- The larger gear of a spur pair in a robot's elbow; it turns the hollow input of a reducer, with cables running through the middle.
- Datum: the input's flange face. A pilot of 52 mm stands 4 mm high on it, and six M4 threads lie on a 64 mm circle.
- The M4 x 14 screws are meant to clamp 8 mm.
- The mating pinion has 47 teeth, module 1.5, 20°, at 91.5 mm; its teeth reach from 1 mm below the datum to 15 mm above it.
- 13.3 N m at peak, reversing, up to 2,500 rpm.
- A fixed collar for the cable tube begins 16 mm above the datum.
- Grease; lost motion must stay small.
- Yearly need: 300.

Centre distance and pinion leave 2 x 91.5 / 1.5 - 47 = 75 teeth, with a tip circle of 115.5 mm. The face is 14 mm, so the pinion overlaps it by 1 mm at each end.

The screws set the middle. Inside 88 mm the wheel is turned down to a web of 8 mm, which leaves a pocket 6 mm deep. The 4 mm screw heads sink into it and stay clear of the collar. The pocket also takes about 190 g off a part that the motor must speed up at every move. Some 10 mm of rim remains under the teeth.

The 52 mm bore centres the wheel on the input's pilot, and six 4.5 mm holes pass the screws. Blank and teeth are turned and hobbed from 16MnCr5. The teeth are case-hardened against wear, and the bore is ground afterwards to true it to them.

CAD program (CadQuery, mm):

```python
"""Wheel 3."""

import math
import cadquery as cq

MODULE, BACKLASH = 1.5, 0.06
TEETH_3 = (47, 75)
REDUCER_3_BORE = 42
CLEAR_M4 = 4.5


def polar(r, angle):
    return r * math.cos(math.radians(angle)), r * math.sin(math.radians(angle))


def involute(teeth):
    """A spur gear's outline, with a tooth on +X."""
    pitch = MODULE * teeth / 2
    base, tip, root = pitch * math.cos(math.radians(20)), pitch + MODULE, pitch - 1.25 * MODULE

    def roll(r):
        a = math.acos(min(base / r, 1))
        return math.tan(a) - a

    def wide(r):
        return math.degrees((math.pi * MODULE / 2 - BACKLASH) / (2 * pitch) + roll(pitch) - roll(r))

    profile = cq.Workplane("XY")
    for k in range(teeth):
        a = 360 / teeth * k
        up = [polar(r, a - wide(r)) for r in (root, pitch, tip)]
        down = [polar(r, a + wide(r)) for r in (tip, pitch, root)]
        profile = profile.lineTo(*up[0]) if k else profile.moveTo(*up[0])
        profile = profile.threePointArc(up[1], up[2]).lineTo(*down[0]).threePointArc(down[1], down[2])
    return profile.close()


WHEEL_WEB = 8
WIDTH = 14
BORE = REDUCER_3_BORE + 10
RECESS = 88

result = (
    involute(TEETH_3[1])
    .extrude(WIDTH)
    # bore and recess
    .faces(">Z")
    .workplane(origin=(0, 0, 0))
    .cboreHole(BORE, RECESS, WIDTH - WHEEL_WEB)
    .edges(cq.selectors.NearestToPointSelector((0, 0, 0)))
    .chamfer(0.5)
    # screws on the flange of the hollow reducer's input
    .faces(">Z")
    .workplane(origin=(0, 0, 0))
    .polarArray((REDUCER_3_BORE + 22) / 2, 30, 360, 6)
    .hole(CLEAR_M4)
)
```
